Behind a servo motor's rear shield, this cover carries the position resolver and the signal connector. Datum: the shield's rear face; z rearward, y up, mm.
- Shield: bore 100, O-ring in a rebate 105.4×1.55 round it, four M6 threads at (−31.5, 66) and every 90°.
- Resolver: body 52 across, z 3 to 25; rim 56 across, z 11 to 13.2. It is turned for alignment, then held by three 12 mm clamps with M3 screws on radius 32.5 from 30°.
- Connector at (16, 75.5), z 16.5: opening 16, four M3 on 22.6 centres.
- Lid at z 31: four M4 on radius 63.5 from 45°.
- Floor: lead hole 8 at (41, 0); sockets up to 10×8 at (16, 42) and (29, 38).
- Stay within 153 square; keep a 16 mm key path free at radius 82.5, 45° and every 90°, for the four flange bolts.
- IP65, 20,000 a year.

The resolver must run true to the shaft, so the cover needs a precise spigot and bore in an otherwise rough box. That is a die casting in A380 with a few turned fits.

The spigot is 99.94 mm across and 4.5 mm long. The resolver's 52 mm bore is open to the front, so both can be turned from the same side. Behind it a 56.4 mm counterbore takes the rim at z 11. The clamp bosses end at z 13, 0.2 mm below the rim's rear face, so the clamps press on the resolver and not only on the cover.

The M6 heads sit in notches at z 24.5, outside the sealed room, and the flat front face closes the O-ring's rebate. Bosses for the lid screws stand at the corners, inside the valleys that leave the key its path. Two ribs under the milled top pad give the connector's M3 threads their depth.

The model, in build123d:

```python
"""Sensor cover."""

import math
from functools import cache
from build123d import *

FLANGE = 155
LOBE_X, LOBE_Y, LOBE_R, FLANK_ANGLE, VALLEY_R = 31.5, 66, 10.5, 26, 12
BODY_HALF = LOBE_Y + LOBE_R
FRONT_L = 35
STACK_L = 76
REAR_L = 80
COVER_L = 31
REAR_Z = FRONT_L + STACK_L
COVER_Z = REAR_Z + REAR_L
WALL = 4.5
STOCK = 0.6
BOSS_DRAFT = 3
CAST_R = 1.5
COVER_DRAFT = 2.5
COVER_INSET = 1.3
LID_INSET = 2
PARTING_STEP, PARTING_BAND = 0.3, 2  # the band that each casting has along its parting line
LEAD_IN = 0.5
COVER_PLAY = 0.06
TAP_DRILL = {3: 2.5, 4: 3.3, 5: 4.2, 6: 5, 8: 6.8}
PITCH = {3: 0.5, 4: 0.7, 5: 0.8, 6: 1, 8: 1.25}
CLEARANCE = {3: 3.4, 4: 4.5, 5: 5.5, 6: 6.6, 8: 9}
M4_THREAD = 9
CLAMP_THREAD = 8
DRILL_POINT = 140
WELL_D = 100
LEAD_HOLE_AT = (41, 0)
LEAD_HOLE = 8
COVER_SEAT = 24.5
COVER_NOTCH_R = 5.8
COVER_SPIGOT_H = 4.5
RESOLVER_D, RESOLVER_SEAT, RESOLVER_RIM, RESOLVER_BOSS_Z, CLAMP_R = 52, 11, 56, 13, 32.5
LID_SCREW_R = 63.5
LID_BOSS_R = 6.5
SIGNAL = dict(x=16, y=75.5, z=207.5, angle=27, barrel=25.5, body=17, mouth=34.5, swing=(-135, 135))
PLUG_BASE, PLUG_CENTRES = 28, 22.6
PLUG_OPENING = 16
PLUG_OPENING_DEPTH = 14
PLUG_THREAD_DEPTH = 5.5


def turned(point, degrees):
    c, s = math.cos(math.radians(degrees)), math.sin(math.radians(degrees))
    return point[0] * c - point[1] * s, point[0] * s + point[1] * c


def ring(point, count, start=0):
    return [turned(point, start + 360 * k / count) for k in range(count)]


def slope(length, degrees):
    return length * math.tan(math.radians(degrees))


COVER_SCREWS = ring((-LOBE_X, LOBE_Y), 4)
CLAMP_SCREWS = ring((CLAMP_R, 0), 3, 30)
LID_SCREWS, PLUG_SCREWS = ring((LID_SCREW_R, 0), 4, 45), ring((PLUG_CENTRES / 2, PLUG_CENTRES / 2), 4)


def half_section(points, radius=0, corners=()):
    """The (r, z) outline of a round body, with the listed corners rounded."""
    with BuildSketch() as section:
        Polygon(*points, align=None)
        if corners:
            fillet([v for v in section.vertices() if any(math.dist((v.X, v.Y), points[k]) < 1e-5 for k in corners)], radius)
    return Plane.XZ * section.sketch


def drafted(sketch, z0, z1, angle, radius=0):
    """The sketch at z0, drawn to z1 and narrowing on its way; its far edge has the radius."""
    way = Vector(0, 0, math.copysign(1, z1 - z0))
    with BuildPart() as body:
        extrude(Pos(0, 0, z0) * sketch, amount=abs(z1 - z0), dir=way)
        draft(body.faces().filter_by(Axis.Z, reverse=True), Plane((0, 0, z0), z_dir=way), angle)
        if radius:
            fillet(body.faces().sort_by(Axis((0, 0, 0), way))[-1].edges(), radius)
    return body.part


def pin(d, z0, z1, angle=BOSS_DRAFT):
    """A boss or core pin, d across at z0, narrowing to z1."""
    with BuildPart() as body:
        revolve(half_section([(0, z0), (d / 2, z0), (d / 2 - slope(abs(z1 - z0), angle), z1), (0, z1)]), Axis.Z)
    return body.part


def drill_depth(size, thread):
    return thread + 2.5 * PITCH[size]


def tapped(size, thread, face, way):
    """A blind tapped hole that enters at z = face and runs along way (1 or -1)."""
    r, depth = TAP_DRILL[size] / 2, drill_depth(size, thread)
    points = [(0, -1), (size / 2, -1), (size / 2, thread), (r, thread), (r, depth), (0, depth + slope(r, 90 - DRILL_POINT / 2))]
    with BuildPart() as hole:
        revolve(half_section([(x, face + way * z) for x, z in points]), Axis.Z)
    return hole.part


def outline_corners(inset=0.0):
    """Lobe, valley, lobe, and so on round the body."""
    c, s = turned((1, 0), FLANK_ANGLE)
    side, flat = LOBE_X * c + LOBE_Y * s + LOBE_R - inset, BODY_HALF - inset
    corner, valley = (side - flat * s) / c, side / (c + s)
    return [turned(p, 90 * k) for k in range(4) for p in ((flat, corner), (valley, valley), (corner, flat))]


@cache
def outline(inset=0.0):
    """The body's section, drawn in by inset."""
    with BuildSketch() as section:
        Polygon(*outline_corners(inset), align=None)
        fillet(section.vertices().sort_by_distance((0, 0, 0))[4:], LOBE_R - inset)
        fillet(section.vertices().sort_by_distance((0, 0, 0))[:4], VALLEY_R + inset)
    return section.sketch


def notch(radius, side):
    """The room for a screw's head in the lobe right (side 1) or left (-1) of the top flat: one wall square to the flat, one to the flank."""
    root = (-radius, -radius * math.tan(math.radians(45 + FLANK_ANGLE / 2)))
    reach = turned((45, 0), FLANK_ANGLE)
    points = [root, (root[0] + reach[0], root[1] + reach[1]), (root[0] + reach[0], 30), (-radius, 30)]
    with BuildSketch() as room:
        Polygon(*[(side * (LOBE_X + x), LOBE_Y + y) for x, y in points][::side], align=None)
        fillet(room.vertices().sort_by(Axis.Y)[0], radius)
    return room.sketch


def plan(x0, x1, y0, y1, radius=0):
    with BuildSketch() as sketch:
        with Locations(((x0 + x1) / 2, (y0 + y1) / 2)):
            RectangleRounded(x1 - x0, y1 - y0, radius) if radius else Rectangle(x1 - x0, y1 - y0)
    return sketch.sketch


def pad_plane(plug, start):
    """The seat of a connector on the casting that begins at start."""
    return Plane((plug["x"], plug["y"], plug["z"] - start), x_dir=(1, 0, 0), z_dir=(0, 1, 0))


def plug_seat(plug, start):
    """What is milled and drilled away for a connector."""
    with BuildPart() as cut:
        with Locations(pad_plane(plug, start)):
            Box(80, 80, 4, align=(Align.CENTER, Align.CENTER, Align.MIN))
            Cylinder(PLUG_OPENING / 2, PLUG_OPENING_DEPTH, align=(Align.CENTER, Align.CENTER, Align.MAX))
            with Locations(*PLUG_SCREWS):
                add(tapped(3, PLUG_THREAD_DEPTH, 0, -1))
    return cut.part


@cache
def cover_room():
    """The cover's hollow at its mouth, round the screw notches, the lid's bosses and the ribs for the connector's screws."""
    with BuildSketch() as room:
        add(outline(LID_INSET + WALL + 0.7))
        with Locations(*COVER_SCREWS):
            Circle(COVER_NOTCH_R + 3.2, mode=Mode.SUBTRACT)
        with Locations(*LID_SCREWS):
            Circle(LID_BOSS_R, mode=Mode.SUBTRACT)
        with Locations((SIGNAL["x"], SIGNAL["y"] - 5)):
            with GridLocations(PLUG_CENTRES, 0, 2, 1):
                Circle(3.5, mode=Mode.SUBTRACT)
        offset(amount=-2.5)
        offset(amount=2.5)
    return room.sketch


@cache
def cover_casting():
    face, mouth = -STOCK, COVER_L + STOCK
    with BuildPart() as cover:
        add(drafted(outline(COVER_INSET), face, mouth, COVER_DRAFT))
        add(drafted(outline(COVER_INSET - PARTING_STEP), face, PARTING_BAND, COVER_DRAFT))
        add(drafted(plan(SIGNAL["x"] - PLUG_BASE / 2 - 1, SIGNAL["x"] + PLUG_BASE / 2 + 1, BODY_HALF - 4, SIGNAL["y"] + STOCK + 0.4), face, mouth, 1))
        add(drafted(cover_room(), mouth, WALL, 1.5, 1), mode=Mode.SUBTRACT)
        with PolarLocations(0, 4):
            add(drafted(notch(COVER_NOTCH_R + 0.2, -1), mouth, COVER_SEAT, BOSS_DRAFT), mode=Mode.SUBTRACT)
        spigot, boss = WELL_D / 2, RESOLVER_RIM / 2 + 3
        revolve(half_section([(spigot - 3.5, face), (spigot + STOCK + 0.15, face), (spigot + STOCK - 0.1, -COVER_SPIGOT_H - STOCK), (spigot - 3.1, -COVER_SPIGOT_H - STOCK)]), Axis.Z)
        revolve(half_section([(0, 1), (boss + 4, 1), (boss + 4, WALL), (boss + 0.5, WALL), (boss, RESOLVER_BOSS_Z + STOCK), (0, RESOLVER_BOSS_Z + STOCK)], CAST_R, (3,)), Axis.Z)
        with Locations(*CLAMP_SCREWS):
            add(pin(9, 1, RESOLVER_BOSS_Z + STOCK))
        add(pin(RESOLVER_D - 0.6, RESOLVER_BOSS_Z + STOCK, face, 2.6), mode=Mode.SUBTRACT)
        with Locations(*COVER_SCREWS):
            add(pin(6.2, COVER_SEAT, face, 2), mode=Mode.SUBTRACT)
        with Locations(*LID_SCREWS):
            add(pin(3, mouth, COVER_L - M4_THREAD - 1, 2), mode=Mode.SUBTRACT)
        with Locations(*ring((LID_SCREW_R + 0.5, 0), 4, 45)):
            add(pin(8, face, COVER_L / 2 + 1.5), mode=Mode.SUBTRACT)
    return cover.part


spigot, bore, rim = (WELL_D - COVER_PLAY) / 2, RESOLVER_D / 2, RESOLVER_RIM / 2 + 0.2
with BuildPart() as cover:
    add(cover_casting())
    revolve(half_section([(0, -6), (FLANGE, -6), (FLANGE, 0), (spigot, 0), (spigot, LEAD_IN - COVER_SPIGOT_H), (spigot - LEAD_IN, -COVER_SPIGOT_H), (bore, -COVER_SPIGOT_H),
                          (bore, RESOLVER_SEAT - 0.3), (bore + 0.3, RESOLVER_SEAT), (rim, RESOLVER_SEAT), (rim, RESOLVER_BOSS_Z), (40, RESOLVER_BOSS_Z), (40, COVER_L),
                          (FLANGE, COVER_L), (FLANGE, COVER_L + 2), (0, COVER_L + 2)]), Axis.Z, mode=Mode.SUBTRACT)
    with Locations(*COVER_SCREWS):
        add(pin(CLEARANCE[6], 0, COVER_SEAT, 0), mode=Mode.SUBTRACT)
    with Locations(LEAD_HOLE_AT):
        add(pin(LEAD_HOLE, -1, WALL + 1, 0), mode=Mode.SUBTRACT)
    with Locations(*LID_SCREWS):
        add(tapped(4, M4_THREAD, COVER_L, -1), mode=Mode.SUBTRACT)
    with Locations(*CLAMP_SCREWS):
        add(tapped(3, CLAMP_THREAD, RESOLVER_BOSS_Z, -1), mode=Mode.SUBTRACT)
    add(plug_seat(SIGNAL, COVER_Z), mode=Mode.SUBTRACT)

result = cover.part
```
